In a load-holding valve, two spring-loaded poppets face each other. Pump pressure on one side must push the far poppet open, so that oil can return. This piece does the pushing, both ways. Quantity: 6,000 a year.

From the middle of the bore, the same on both sides:
- reamed bore of 9 mm, out to 10 mm;
- a seat ring from 10 to 14 mm with a 4.5 mm hole, through which up to 36 cm³/s must pass;
- the shut poppet's nose, 2.5 mm across, at 13 mm; it lifts 1.5 mm to its stop;
- a 3.5 mm feed port centred at 7.4 mm, which must stay mostly open.

Both poppets must be able to shut together. Pressure reaches 7.8 MPa on the pushing side, and 10 MPa behind a poppet. Little oil may slip past.

The piece is a piston with a push pin at each end. The land fills the 9 mm bore with 0.015 mm of play and is 8 mm long, which keeps leakage low. Shifted by its full 2 mm, it covers only the edge of the feed port.

The pins end 12.5 mm from the middle, 0.5 mm short of each poppet. Without this gap one poppet could hold the other off its seat. They are 2.8 mm thick, which leaves 9.7 mm² in the 4.5 mm hole, so 36 cm³/s passes at 3.7 m/s.

The hardest push comes when the poppet is on its stop: 7.8 MPa on 63.6 mm² is 496 N, or 81 MPa in the pin. The steel could be softer for that, but the pin ends hammer on hardened poppets and the land must keep its fit. So it is turned from 16MnCr5, case hardened and ground. Being symmetrical, it cannot go in the wrong way round.

The part in CadQuery (millimetres):

```python
"""Pilot spool."""

import cadquery as cq

SPOOL_PLAY = 0.015  # of a ground spool that seals in its reamed bore
SPOOL_BORE = 9
SEAT_Z = 10
SEAT_H = 4
ORIFICE, LIFT, SPOOL_TRAVEL = 4.5, 1.5, 2
POPPET_NOSE = 2.5
POPPET_Z = SEAT_Z + SEAT_H - (ORIFICE - POPPET_NOSE) / 2
SPOOL_LAND, SPOOL_PIN, SPOOL_END = 4, 2.8, POPPET_Z - (SPOOL_TRAVEL - LIFT)
SPOOL_HALF = [
    (SPOOL_BORE - SPOOL_PLAY, SPOOL_LAND - 0.3),
    (SPOOL_BORE - 0.6, SPOOL_LAND),
    (SPOOL_PIN + 1, SPOOL_LAND),
    (SPOOL_PIN, SPOOL_LAND + 0.5),
    (SPOOL_PIN, SPOOL_END),
]


def half_section(outline):
    """The face between an outline's points, to revolve about the plane's upright axis."""
    return cq.Workplane("XZ").polyline([(d / 2, z) for d, z in outline]).close()


def solid(outline):
    """An outline closed through the axis."""
    return [(0, outline[0][1]), *outline, (0, outline[-1][1])]


spool = half_section(
    solid([(d, -z) for d, z in reversed(SPOOL_HALF)] + SPOOL_HALF)
).revolve(360, (0, 0, 0), (0, 1, 0))

result = spool
```
